- Carries electronics inside a robot's torso and holds the torso's front cover.
- Origin: the column's axis, at the top of the deck plate.
- Column: 40 × 40 with an 8 mm slot in its front face, for M5 slot nuts.
- Deck plate: M4 threads 55 forward, 60 to each side.
- Front cover: four M4 inserts facing back, 23 forward of the axis: at height 135, 149 to each side, and at 257, 113 to each side. The cover needs some play before it is tightened.
- Router: 132 × 96 × 44, 0.6 kg, M3 holes 146 × 60.
- Power converter: 74 × 64 × 32, 0.3 kg, M3 holes 88 apart.
- Fuse block: 76 × 46 × 30, 0.1 kg, M3 holes 88 apart, reached from behind.
- Leads that cross the tray: 7 mm, from behind to the converter, at height 33, 69 to the left; 5 mm, from the router to the back, at height 233, 58 to the left.
- Cooling air passes downward; 40 °C outside. 20 a year.

Between the column's face at 20 mm and the cover's inserts at 23 mm there is room for one sheet, so the upright is a single 3.04 mm plate of aluminium 5052. It is laser cut, bent once at 90 degrees and tapped.

The foot, 180 mm wide, takes the two deck screws. Two M5 screws, about 197 mm apart, tie the upright to the column's slot. With foot and column both holding it, 1 kg of electronics needs no ribs.

The upright spreads to 314 mm at the lower inserts and narrows toward the upper ones. Its four cover holes are 5.5 mm for M4, which gives the cover its play. Router and converter sit on the front, one above the other. The fuse block stands upright on the back of one wing, beside the column, where a hand reaches it. All three screw into M3 threads in the sheet, six turns deep, so no nuts are needed behind. Five windows are cut in the remaining area; the converter's lead passes through a lower one, the router's through an upper one.

CAD program (FreeCAD, mm):

```python
"""Front tray. The origin lies on the deck plate, 27.04 in front of the column's axis; x points to the robot's right, y forward and z up.
Places on the upright are measured from the end of the bend, 7.04 above the deck plate."""

import math
import FreeCAD as App
import Part
from FreeCAD import Vector

SHEET = 3.04
BEND_R = 4
CLEAR = {2.5: 2.9, 3: 3.4, 4: 4.5, 5: 5.5, 6: 6.6}


def corners(x, y):
    return [(x, y), (-x, y), (-x, -y), (x, -y)]


def moved(points, by):
    return [(x + by[0], y + by[1]) for x, y in points]


WIDE_HOLE = 5.5  # for M4, where a piece is set before it is tightened, or grows with the heat
TRAY_W, TRAY_FOOT, TRAY_FEET, TRAY_BOLTS = 180, 40, [(-60, 28), (60, 28)], [(0, 18), (0, 215)]
WINGS = [(149, 128), (113, 250)]  # the screws that hold the front shell
ROUTER_AT = (0, 152)
ROUTER_HOLES = corners(73, 30)
CONVERTER_AT = (0, 58)
CONVERTER_HOLES = [(-44, 0), (44, 0)]
FUSES_AT = (114, 150)
FUSES_HOLES = [(-44, 0), (44, 0)]


def hole(d, at):
    return Part.makeCylinder(d / 2, SHEET, Vector(at[0], at[1], 0))


def corner_edges(plate):
    """The edges that run through the thickness of a flat plate."""
    return [e for e in plate.Edges if e.BoundBox.ZLength > SHEET / 2]


def window(at, size):
    w, h = size
    box = Part.makeBox(w, h, SHEET, Vector(at[0] - w / 2, at[1] - h / 2, 0))
    return box.makeFillet(6, corner_edges(box))


def upright(angle):
    """The outer face of a bent sheet's upright; its foot lies on z = 0 and runs toward +y from the bend."""
    s, c = math.sin(math.radians(angle)), math.cos(math.radians(angle))
    outer = BEND_R + SHEET
    return App.Placement(Vector(0, -outer * s, outer * (1 - c)), App.Rotation(Vector(1, 0, 0), 180 - angle))


def bent_sheet(foot, back, width, angle, taps=()):
    section = Part.Face(Part.makePolygon([
        Vector(-width / 2, 0, 0),
        Vector(width / 2, 0, 0),
        Vector(width / 2, 0, SHEET),
        Vector(-width / 2, 0, SHEET),
        Vector(-width / 2, 0, 0),
    ]))
    bend = section.revolve(Vector(0, 0, BEND_R + SHEET), Vector(-1, 0, 0), angle)
    if taps:
        back = back.cut([hole(3, at) for at in taps])
    inward = App.Placement(Vector(0, 0, -SHEET), App.Rotation())
    back = back.transformed((upright(angle) * inward).toMatrix())
    return foot.fuse([bend, back]).removeSplitter()


def foot_blank(width, length, holes, d=4):
    plate = Part.makeBox(width, length, SHEET, Vector(-width / 2, 0, 0))
    plate = plate.makeFillet(5, [e for e in corner_edges(plate) if e.CenterOfMass.y > length / 2])
    return plate.cut([hole(CLEAR[d], at) for at in holes])


def back_blank(half_outline, holes, windows=()):
    outline = half_outline + [(-x, y) for x, y in half_outline[::-1]]
    points = [Vector(x, y, 0) for x, y in outline]
    plate = Part.Face(Part.makePolygon(points + points[:1])).extrude(Vector(0, 0, SHEET))
    plate = plate.makeFillet(6, [e for e in corner_edges(plate) if e.CenterOfMass.y > 1])
    cutters = [hole(d, at) for d, places in holes for at in places]
    cutters += [window(at, size) for at, size in windows]
    return plate.cut(cutters)


FRONT_TRAY_TAPS = moved(ROUTER_HOLES, ROUTER_AT) + moved(CONVERTER_HOLES, CONVERTER_AT) + moved([(y, x) for x, y in FUSES_HOLES], FUSES_AT)


def front_tray_blanks():
    (x0, y0), (x1, y1) = WINGS
    outline = [(TRAY_W / 2, 0), (TRAY_W / 2, 70), (x0 + 8, y0 - 10), (x0 + 8, y0 + 12), (x1 + 6, y1 + 9)]
    holes = [(CLEAR[5], TRAY_BOLTS), (WIDE_HOLE, [(s * x, y) for s in (1, -1) for x, y in WINGS])]
    windows = [*(((s * x, y), size) for s in (1, -1) for x, y, size in ((68, 26, (28, 24)), (60, 228, (56, 34)))), ((-106, 150), (34, 70))]
    return foot_blank(TRAY_W, TRAY_FOOT, TRAY_FEET), back_blank(outline, holes, windows)


result = bent_sheet(*front_tray_blanks(), TRAY_W, 90, FRONT_TRAY_TAPS)
Part.show(result)
```
